In a window robot's tank, the water runs to a different side each time the robot turns. One short wick feeds the spray disc, and it must stay wet until the tank is nearly empty. Design the piece that collects water and hands it to the wick.

Take the wick's axis as datum, x to the right. The tank's inside runs from x -17 to 92. Its floor is 10 mm below the axis and its roof 11 mm above. Low lips on the floor narrow the length to x -15.7 to 90.7. From front to back there is 3.8 mm between three upright ribs and the rear lip. The wick is a 6 mm cotton rod whose end face touches your piece from the front. From there it runs 30 mm forward through the open tank to the front wall. A spring 5 mm across presses on the back with 1 N, on the same axis. The rear wall stands 1.3 mm behind the inner edge of its lip. Round the spring it steps back into a bay 11 mm wide and 11 mm deep, from floor to roof. Over the spring, on either side of a rib under the roof, the bay has free room 4 mm wide, from 3.5 mm above the axis up to the roof. The tank holds 60 ml.

The water may hold a little cleaning agent. Yearly need: 30,000.

Capillary action works in every attitude, so I use plain felt and make it touch as much of the tank as it can. At 106 mm long it leaves 0.2 mm to the lip at each end. At 21 mm high it reaches from floor to roof. Whether the water lies at one end, on the floor or under the roof, some of the felt is in it. With the front down the last water lies clear of the felt, but there the wick itself stands in it. With the right end down it must lift the last water about 90 mm, which is to be tested.

With the back down, as when the robot climbs, the mat alone misses the need. About 4 ml then lies in the gap of nearly 2 mm between felt and rear wall, and 2 ml in the spring's bay, where neither felt nor wick touches it. That is a tenth of the tank. A strip of the same felt, 13 mm long, 7 mm high and 3 mm thick, must be added over the spring, beside the rib, from the mat's back to the bay's rear wall. The water in the gap runs down into the bay, so the strip reaches that too.

A thickness of 3 mm leaves 0.8 mm between ribs and lip. The mat can then drop in from above and still move a little under the spring, which keeps it on the wick's end. The felt is soft enough to bed against that end without a socket.

The corners have a 3 mm radius. The piece is a flat rectangle with no holes, cut from sheet by one steel rule.

The part in FreeCAD (millimetres):

```python
"""Wick mat, drawn lying flat: x to the right, y up in the tank, z forward to the wick.

The origin is the middle of the back face; the wick's axis passes through x -37.5, y -0.5.
"""

import FreeCAD as App
import Part
from FreeCAD import Vector

MAT_SIZE = (106, 21, 3)
CORNER_RADIUS = 3

width, length, thickness = MAT_SIZE

mat = Part.makeBox(width, length, thickness, Vector(-width / 2, -length / 2, 0))
corners = [
    e for e in mat.Edges
    if e.BoundBox.ZLength > thickness / 2
]
result = mat.makeFillet(CORNER_RADIUS, corners)
Part.show(result)
```
